- Upper half of a wrist pod for a charging board. The wearer works its switch and socket by touch.
- Datum: middle of the pod's underside; x along the arm, z up.
- Base 40 x 26, corner radius 8, parting z = 3.5. Lip 37.1 x 23.1. Barbs at x = ±5.5, 4 long, reach y = ±12.1 near z = 4.7: square on +y, 45 degree ramps on -y.
- Board top at z = 3.2. Pegs of 2.4 at (-14.8, -0.5) and (9, ±7.5) rise to 5.2, each with a foam ring 4.4 across and 2 thick.
- Through the -y wall: a 2 x 2 slider at x = 0 (2 mm travel, z = 5.5), a 3 mm lamp at x = -10.5 (z = 5.2), and light from a charge lamp at x = 13.5, just above the board.
- At +x: a USB-C shell 8.94 wide, z = 3.2 to 6.46.
- On +y: a flat cable 4.5 x 1.5 at x = 0, z = 4.15.
- Sweat, snagging sleeves; 100 a year.

Everything that passes the wall is already fixed to the board when the lid goes on. So each opening starts at the lid's lower edge, and the lid drops over them all. The slider's is 4.8 wide: 2 of knob, 2 of travel and 0.4 at each end. The charging shell gets 0.3 round it. The charge lamp needs only a 1.6 window.

Three tubes hang from the ceiling at 10.1 down to 4.55. They squeeze the foam rings to 1.35 and hold the board down against the push of a cable. Their 3.0 bores clear the pegs by 0.3 all round and 0.5 at the top.

It is resin, printed crown down, since supports in the lip's seat would spoil the fit. Walls are 1.3 and the roof 1.9, with a 2 mm edge radius for sleeves. A 3 mm blade slot for opening sits at x = 10 on the ramp side, between a barb and the charge window.

CAD program (FreeCAD, mm):

```python
"""Power lid."""

import math
import FreeCAD as App
import Part
from FreeCAD import Vector

POD_WIDE = 26
POD_HIGH = 12
POWER_POD_LONG = 40
SIDE_ROUND = 8
PARTING = 3.5
SIDE_EDGE = 2
WALL = 1.3
ROOF = 1.9
PLAY = 0.15
SIDE = POD_WIDE / 2
SEAM = 0.25
CEILING = POD_HIGH - ROOF
BARB, BARB_LONG, BARB_Z, OVERTRAVEL = 0.4, 4, PARTING + 1.2, 0.2  # the lids' snaps; foam lifts each lid against them, and it can be pressed so much further to latch
SIDE_SNAPS = (-5.5, 5.5)
BLADE_WIDE = 3
BLADE_HIGH = 0.8
POWER_BLADE_X = 10
LINK_WIDE = 4.5
LINK_THICK = 1.5
NOTCH = LINK_WIDE + 0.4
NOTCH_HIGH = LINK_THICK + 0.4
PEG_OUT = 2
PEG_ROOM = OVERTRAVEL + 0.3
POST_D = 4.4
PEG_D = 2.4
PEG_PLAY = 0.3
SOCKET_AXIS = 0.95
POWER_BOARD = 1.0
POWER_Z = 2.2
POWER_POSTS = [(-14.8, -0.5), (9, -7.5), (9, 7.5)]
USB_WIDE = 8.94
USB_HIGH = 3.26
SWITCH_AT, SWITCH_TRAVEL, KNOB, KNOB_Z = (0, -7.8), 2, 2, 2.3
LAMP_AT = (-10.5, -5.2)
LAMP_D = 3
LAMP_Z = 2
CHARGE_LAMP_AT, CHARGE_WINDOW = (13.5, -6.8), 1.6
FOAM = 2
FOAM_SQUEEZE = 0.65


def wedges(xs, opens, room=0.0):
    """A pod's snaps, each with a 30 degree lead-in: square hooks on one long side, 45 degree ramps on the side that opens. With room, the grooves that take them."""
    root, tip, high, long = SIDE - WALL - PLAY - 0.05, SIDE - WALL + BARB, BARB_Z + 0.1 + room, BARB_LONG + 6 * room
    solids = []
    for side in (-1, 1):
        ramp = 1 if side == opens else 0
        section = [(root, BARB_Z - (tip - root) * ramp), (tip + room, BARB_Z + room * ramp), (tip + room, high), (root, high + (tip + room - root) / math.tan(math.radians(30)))]
        for x in xs:
            points = [Vector(x - long / 2, side * y, z) for y, z in section]
            solids.append(Part.Face(Part.makePolygon(points + points[:1])).extrude(Vector(long, 0, 0)))
    return solids


def rounded_box(long, wide, corner, z0, z1):
    """A box centred on the z axis, with its upright edges rounded"""
    box = Part.makeBox(long, wide, z1 - z0, Vector(-long / 2, -wide / 2, z0))
    return box.makeFillet(corner, [e for e in box.Edges if e.BoundBox.ZLength > (z1 - z0) / 2])


def cap(long, corner, edge, snaps, opens):
    """A pod's lid, with the grooves for the barbs."""
    low = PARTING + OVERTRAVEL
    part = rounded_box(long, POD_WIDE, corner, low, POD_HIGH)
    part = part.makeFillet(edge, [e for e in part.Edges if e.CenterOfMass.z > POD_HIGH - 0.01])
    part = part.makeChamfer(SEAM, [e for e in part.Edges if e.CenterOfMass.z < low + 0.01])
    part = part.cut(rounded_box(long - 2 * WALL, POD_WIDE - 2 * WALL, corner - WALL, PARTING, CEILING))
    return part.cut(wedges(snaps, opens, 0.1))


def notch(x, y, wide, z0, z1, long=6):
    """A gap in a pod's wall, so wide along x and so long along y."""
    return Part.makeBox(wide, long, z1 - z0, Vector(x - wide / 2, y - long / 2, z0))


def hold_downs(posts, z):
    """The lid's tubes, which go over the pegs and press a foam ring onto the board whose top is at z"""
    low = z + FOAM - FOAM_SQUEEZE
    return [Part.makeCylinder(POST_D / 2, CEILING - low + 0.1, Vector(*at, low)) for at in posts]


def peg_bores(posts, z):
    """The tubes' blind bores, which end PEG_ROOM above the pegs"""
    return [Part.makeCylinder(PEG_D / 2 + PEG_PLAY, PEG_OUT + PEG_ROOM, Vector(*at, z)) for at in posts]


def power_openings(z0):
    """Gaps for link, switch, the two lamps and the charging socket, each open toward the parting"""
    top = POWER_Z + POWER_BOARD
    return [notch(0, SIDE, NOTCH, z0, top + SOCKET_AXIS + NOTCH_HIGH / 2), notch(SWITCH_AT[0], -SIDE, KNOB + SWITCH_TRAVEL + 0.8, z0, top + KNOB_Z + KNOB / 2 + 0.3),
            notch(LAMP_AT[0], -SIDE, LAMP_D + 0.6, z0, top + LAMP_Z + LAMP_D / 2 + 0.3), notch(CHARGE_LAMP_AT[0], -SIDE, CHARGE_WINDOW, z0, top + CHARGE_WINDOW),
            notch(POWER_POD_LONG / 2, 0, 6, top - 0.3, top + USB_HIGH + 0.3, USB_WIDE + 0.6)]


part = cap(POWER_POD_LONG, SIDE_ROUND, SIDE_EDGE, SIDE_SNAPS, -1)
part = part.fuse(hold_downs(POWER_POSTS, POWER_Z + POWER_BOARD)).removeSplitter()
part = part.cut(peg_bores(POWER_POSTS, POWER_Z + POWER_BOARD))
part = part.cut([*power_openings(0), notch(POWER_BLADE_X, -SIDE, BLADE_WIDE, 0, PARTING + BLADE_HIGH)])

result = part.removeSplitter()
Part.show(result)
```
